Design a steering servo's body. Heights run from the closed servo's base, x from its middle toward the output. It fills a 40 x 20 bay between covers that meet it at 4.4 and 24.4, each with M2 screws at ±18.2, ±8.1 and an eight-sided recess, 38.08 x 18.08, corners cut 4.6, the lower one 1.4 deep.
- x = -10.15: motor from below, 16.5 across, face at 22.3, 6.98 pilot 0.9 high, M1.6 screws at radius 5.4, 135 and 315 degrees, 1 mm dowel at x = -16.95; its 3.48 pinion reaches 26.35. Above it a 1.5 pin from 27.8 carries a gear, 8 mm hollow, which rests at 29.75.
- x = -1: bush 4.04 x 2.5 from 22.8; a 16.02 wheel at 25.35 to 26.35 enters sideways.
- x = 10.2: bearing bore 6, 2.5 wide, from 27.5, 824 N sideways; a 4 mm shaft passes through.
- Board top at 4.4, M1.6 screw at (10.2, 6). Lead slot 5.8 x 3 at 9.2, output end.

It sheds 3.5 W outdoors. 3,000 a year.

All the shafts stand in this piece, so it is milled from 6061-T6, first from the deck side, then from below and from the output end. It is then black anodised outside. The inside is masked and stays bare, because a coat would use up the bearing's 0.01 play on its boss.

A 6 mm tower covers the motor's pinion and holds the short pin in its roof, with 1 mm to spare inside the gear's hollow. A slot 2.4 high cuts through the tower's side, so the wheel can slide in under the roof and then drop into place.

The bearing sits on a 5.99 boss with a 6.8 shoulder. With the 4.2 hole for the shaft, 824 N bends its root at 136 MPa, about half the alloy's yield.

Lips 0.8 thick locate both covers; the motor's bore thins the lower one to 0.5 at the motor end. The board rests on a ledge inside the lower lip. Six cooling grooves are 0.7 deep along the sides. They rise to 0.3 at the corners, because full depth would leave 0.1 mm beside the lower end of the upper M2 threads.

The part in FreeCAD (millimetres):

```python
"""Middle case."""

import math
import FreeCAD as App
import Part
from FreeCAD import Vector


def polar(r, degrees):
    return r * math.cos(math.radians(degrees)), r * math.sin(math.radians(degrees))


LENGTH, WIDTH, CORNER_R = 40, 20, 1.3
SEAM_Z = 4.4
DECK_Z = 24.4
GROOVES, GROOVE_Z, GROOVE_PITCH, GROOVE_W, GROOVE_DEPTH = 6, 8.4, 2.25, 1.2, 0.7  # square-bottomed, for the disc cutter
GROOVE_END_DEPTH, GROOVE_RAMP_X, GROOVE_RAMP_Y, GROOVE_RAMP_R = 0.3, 14, 3, 6  # the grooves' floors rise toward the corners
LIP_L, LIP_W, LIP_CUT, LIP_R, LIP_WALL, LIP_UP = 38, 18, 4.6, 2.4, 0.8, 1.5
LIP_DOWN = 1.2  # the same lip locates the bottom cover
SCREW_X = 18.2
SCREW_Y = 8.1
SCREW_D = 2
SCREW_PITCH = 0.4
THREAD_DEPTH = 3.7
TAP_HOLE_DEPTH = 4.5
CAVITY_Z, CAVITY_W, CAVITY_INSET, CAVITY_R = 17.5, 14.8, 1, 3.2  # room over the board
SMALL_SCREW_D, SMALL_SCREW_PITCH, SMALL_SCREW_CLEAR = 1.6, 0.35, 1.8  # ISO 4762, for motor and board
LEAD_IN = 0.2
CORNERS = [(i * SCREW_X, j * SCREW_Y) for i in (-1, 1) for j in (-1, 1)]
SECOND_PINION, THIRD_WHEEL = (12, 0.3), (49, 0.3)  # count, module
THIRD_PINION, OUTPUT_WHEEL = (14, 0.4), (42, 0.4)
OUTPUT_X = 10.2
CENTRE_X = OUTPUT_X - OUTPUT_WHEEL[1] * (OUTPUT_WHEEL[0] + THIRD_PINION[0]) / 2
MOTOR_X = CENTRE_X - THIRD_WHEEL[1] * (THIRD_WHEEL[0] + SECOND_PINION[0]) / 2
SNUG = 0.02
CENTRE_PIN_Z = 22.8
SHORT_PIN_D = 1.5
SHORT_PIN_Z = 27.8
BUSH_D = 4
BUSH_L = 2.5
BUSH_BOSS_D = 7
BUSH_PROUD = 0.2
TOWER_D, TOWER_Z = 6, 29.7  # covers the motor pinion, inside the hollow gear
TOWER_BORE_D, TOWER_BORE_Z = 3.9, 26.8
GATE_W, GATE_Z, GATE_H = 16.4, CENTRE_PIN_Z + BUSH_L - BUSH_PROUD, 2.4  # the 16.02 wheel slides in here between tower and output boss
OUTPUT_CHAMFER = 0.3
BEARING_BORE = 6
LOWER_BEARING_Z, BOSS_SHOULDER_D, BOSS_Z = GATE_Z + GATE_H, 6.8, 29.8
BEARING_SLIP = 0.01
JOURNAL_D = BEARING_BORE - BEARING_SLIP
CAN_TOP_Z = 22.3
CAN_FRONT = 2
NOSE_D = 7
NOSE_H = 0.9
MOTOR_BORE_D = 16.7
MOTOR_SCREW_L, MOTOR_SCREW_R, MOTOR_SCREW_ANGLE, MOTOR_SCREW_POCKET_D = 3, 5.4, 135, 3.3
MOTOR_SCREW_Z = CAN_TOP_Z - CAN_FRONT + MOTOR_SCREW_L
MOTOR_SCREWS = [polar(MOTOR_SCREW_R, MOTOR_SCREW_ANGLE + turn) for turn in (0, 180)]
DOWEL_X = -6.8
DOWEL_CLEAR = 1.2
SENSOR_HOLE_D = 4.2
BOARD_SCREW = (OUTPUT_X, 6)
BOARD_BOSS_D = 3.4
LEAD_Z = 9.2
PORT_L, PORT_H = 5.8, 3


def turned(*points):
    """A turned piece round the z axis, from the (diameter, z) corners of its half section."""
    corners = [Vector(d / 2, 0, z) for d, z in points]
    section = Part.Face(Part.makePolygon(corners + corners[:1]))
    return section.revolve(Vector(0, 0, 0), Vector(0, 0, 1), 360)


def cylinder(d, x, y, bottom, top):
    return Part.makeCylinder(d / 2, top - bottom, Vector(x, y, bottom))


def prism(face, z, height):
    return face.translated(Vector(0, 0, z)).extrude(Vector(0, 0, height))


def outline(*corners):
    """A face with straight sides between its corners; each corner is one sharp point, or three points of an arc."""
    edges = []
    for corner, following in zip(corners, corners[1:] + corners[:1]):
        if len(corner) == 3:
            edges.append(Part.Arc(*corner).toShape())
        if corner[-1].distanceToPoint(following[0]) > 1e-6:
            edges.append(Part.LineSegment(corner[-1], following[0]).toShape())
    return Part.Face(Part.Wire(edges))


def rounded_polygon(points, radii):
    points = [Vector(x, y, 0) for x, y in points]
    corners = []
    for i, (p, r) in enumerate(zip(points, radii)):
        u = (points[i - 1] - p).normalize()
        v = (points[(i + 1) % len(points)] - p).normalize()
        half = u.getAngle(v) / 2
        reach = r / math.tan(half)
        middle = p + (u + v).normalize() * (r / math.sin(half) - r)
        corners.append((p + u * reach, middle, p + v * reach))
    return outline(*corners)


def lip_outline(grown=0):
    """The eight-sided outline of the lips, grown outward or shrunk inward."""
    x, y = LIP_L / 2 + grown, LIP_W / 2 + grown
    slant = (LIP_L + LIP_W) / 2 - LIP_CUT + grown * math.sqrt(2)
    half = [(x, x - slant), (x, slant - x), (slant - y, y), (y - slant, y)]
    return rounded_polygon(half + [(-a, -b) for a, b in half], [LIP_R + grown] * 8)


def case_outline():
    x, y = LENGTH / 2, WIDTH / 2
    return rounded_polygon([(-x, -y), (x, -y), (x, y), (-x, y)], [CORNER_R] * 4)


def groove_floor():
    """Deep along the middle of each side, and shallow round the screws in the corners."""
    x, y = LENGTH / 2 - GROOVE_END_DEPTH, WIDTH / 2 - GROOVE_END_DEPTH
    quarter = [(LENGTH / 2 - GROOVE_DEPTH, GROOVE_RAMP_Y), (x, y), (GROOVE_RAMP_X, WIDTH / 2 - GROOVE_DEPTH)]
    half = [*quarter, *[(-a, b) for a, b in reversed(quarter)]]
    radii = [GROOVE_RAMP_R, CORNER_R - GROOVE_END_DEPTH, GROOVE_RAMP_R] * 4
    return rounded_polygon(half + [(-a, -b) for a, b in half], radii)


def arc_points(centre, r, start, end):
    return tuple(centre + Vector(*polar(r, a), 0) for a in (start, (start + end) / 2, end))


def cavity_outline():
    """From the motor's axis to the output end; it leaves a ledge for the board along both sides, and a boss for its screw."""
    # the centres of the corner arcs lie on the outline shrunk by their radius
    x, y = LIP_L / 2 - CAVITY_INSET - CAVITY_R, CAVITY_W / 2 - CAVITY_R
    slant = (LIP_L + LIP_W) / 2 - LIP_CUT - (CAVITY_INSET + CAVITY_R) * math.sqrt(2)

    # two more arcs blend the boss into the side wall and the slanted wall
    boss = Vector(*BOARD_SCREW, 0)
    reach = BOARD_BOSS_D / 2 + CAVITY_R
    left = Vector(boss.x - math.sqrt(reach**2 - (boss.y - y) ** 2), y, 0)
    rest = slant - boss.x - boss.y
    across = (rest + math.sqrt(2 * reach**2 - rest**2)) / 2
    right = boss + Vector(across, rest - across, 0)
    left_angle = math.degrees(math.atan2(boss.y - left.y, boss.x - left.x))
    right_angle = math.degrees(math.atan2(boss.y - right.y, boss.x - right.x))
    return outline(
        (Vector(MOTOR_X, -CAVITY_W / 2, 0),),
        arc_points(Vector(slant - y, -y, 0), CAVITY_R, -90, -45),
        arc_points(Vector(x, x - slant, 0), CAVITY_R, -45, 0),
        arc_points(Vector(x, slant - x, 0), CAVITY_R, 0, 45),
        arc_points(right, CAVITY_R, 45, right_angle),
        arc_points(boss, BOARD_BOSS_D / 2, right_angle - 180, left_angle - 180),
        arc_points(left, CAVITY_R, left_angle, 90),
        (Vector(MOTOR_X, CAVITY_W / 2, 0),),
    )


def tapped_hole(d, pitch, thread_depth, hole_depth):
    """A blind thread with its countersink and drill point, going down from z = 0."""
    core = d - pitch
    return turned((0, 0), (d + pitch / 2, 0), (d, -pitch / 4), (d, -thread_depth), (core, -thread_depth), (core, -hole_depth), (0, -hole_depth - 0.3 * core))


screw_hole = tapped_hole(SCREW_D, SCREW_PITCH, THREAD_DEPTH, TAP_HOLE_DEPTH)
small_hole = tapped_hole(SMALL_SCREW_D, SMALL_SCREW_PITCH, THREAD_DEPTH, TAP_HOLE_DEPTH)

case = prism(case_outline(), SEAM_Z, DECK_Z - SEAM_Z)
for k in range(GROOVES):  # cooling grooves
    z = GROOVE_Z + k * GROOVE_PITCH
    groove = Part.makeBox(LENGTH + 2, WIDTH + 2, GROOVE_W, Vector(-LENGTH / 2 - 1, -WIDTH / 2 - 1, z))
    case = case.cut(groove.cut(prism(groove_floor(), z, GROOVE_W)))
for z, height in ((DECK_Z, LIP_UP), (SEAM_Z, -LIP_DOWN)):  # a lip for each cover
    bottom = min(z, z + height)
    lip = prism(lip_outline(), bottom, abs(height))
    lip = lip.makeChamfer(LEAD_IN, [e for e in lip.Edges if abs(e.CenterOfMass.z - z - height) < 0.001])
    case = case.fuse(lip.cut(prism(lip_outline(-LIP_WALL), bottom, abs(height))))

# deck: the tower over the motor pinion, and the bosses of the centre bush and the lower bearing
case = case.fuse(cylinder(TOWER_D, MOTOR_X, 0, DECK_Z, TOWER_Z))
case = case.fuse(cylinder(BUSH_BOSS_D, CENTRE_X, 0, DECK_Z, GATE_Z))
output_boss = turned(
    (0, BOSS_Z),
    (JOURNAL_D - 2 * OUTPUT_CHAMFER, BOSS_Z),
    (JOURNAL_D, BOSS_Z - OUTPUT_CHAMFER),
    (JOURNAL_D, LOWER_BEARING_Z),
    (BOSS_SHOULDER_D, LOWER_BEARING_Z),
    (BOSS_SHOULDER_D, DECK_Z),
    (0, DECK_Z),
)
case = case.fuse(output_boss.translated(Vector(OUTPUT_X, 0, 0))).removeSplitter()
case = case.cut(Part.makeBox(GATE_W, 2 * BOSS_SHOULDER_D, GATE_H, Vector(CENTRE_X - GATE_W / 2, -BOSS_SHOULDER_D, GATE_Z)))

# rooms for the motor and the board
case = case.cut(prism(cavity_outline(), SEAM_Z, CAVITY_Z - SEAM_Z))
nose_top = CAN_TOP_Z + NOSE_H + LEAD_IN
motor_room = turned(
    (0, TOWER_BORE_Z),
    (TOWER_BORE_D, TOWER_BORE_Z),
    (TOWER_BORE_D, nose_top),
    (NOSE_D, nose_top),
    (NOSE_D, CAN_TOP_Z + LEAD_IN),
    (NOSE_D + 2 * LEAD_IN, CAN_TOP_Z),
    (MOTOR_BORE_D, CAN_TOP_Z),
    (MOTOR_BORE_D, 0),
    (0, 0),
)
case = case.cut(motor_room.translated(Vector(MOTOR_X, 0, 0)))
port_depth = (LENGTH - LIP_L) / 2 + 2 * CAVITY_INSET
x, y, r = LENGTH / 2 - port_depth, (PORT_L - PORT_H) / 2, PORT_H / 2
port = outline(
    (Vector(x, y, LEAD_Z - r), Vector(x, y + r, LEAD_Z), Vector(x, y, LEAD_Z + r)),
    (Vector(x, -y, LEAD_Z + r), Vector(x, -y - r, LEAD_Z), Vector(x, -y, LEAD_Z - r)),
)
case = case.cut(port.extrude(Vector(port_depth, 0, 0)))

# seats along the row of shafts
case = case.cut(cylinder(SHORT_PIN_D + SNUG, MOTOR_X, 0, SHORT_PIN_Z, TOWER_Z))
bush_seat = turned(
    (0, GATE_Z),
    (BUSH_D + 2 * LEAD_IN, GATE_Z),
    (BUSH_D, GATE_Z - LEAD_IN),
    (BUSH_D, CENTRE_PIN_Z),
    (0, CENTRE_PIN_Z),
)
case = case.cut(bush_seat.translated(Vector(CENTRE_X, 0, 0)))
case = case.cut(cylinder(SENSOR_HOLE_D, OUTPUT_X, 0, CAVITY_Z, BOSS_Z))
for x, y in MOTOR_SCREWS:
    case = case.cut(cylinder(MOTOR_SCREW_POCKET_D, MOTOR_X + x, y, MOTOR_SCREW_Z, DECK_Z))
    case = case.cut(cylinder(SMALL_SCREW_CLEAR, MOTOR_X + x, y, CAN_TOP_Z, DECK_Z))
case = case.cut(cylinder(DOWEL_CLEAR, MOTOR_X + DOWEL_X, 0, CAN_TOP_Z, DECK_Z))

# four M2 threads for each cover, and one M1.6 for the board
screw_hole_up = screw_hole.rotated(Vector(0, 0, 0), Vector(1, 0, 0), 180)
small_hole_up = small_hole.rotated(Vector(0, 0, 0), Vector(1, 0, 0), 180)
for x, y in CORNERS:
    case = case.cut(screw_hole.translated(Vector(x, y, DECK_Z)))
    case = case.cut(screw_hole_up.translated(Vector(x, y, SEAM_Z)))
case = case.cut(small_hole_up.translated(Vector(*BOARD_SCREW, SEAM_Z)))

result = case.removeSplitter()
Part.show(result)
```
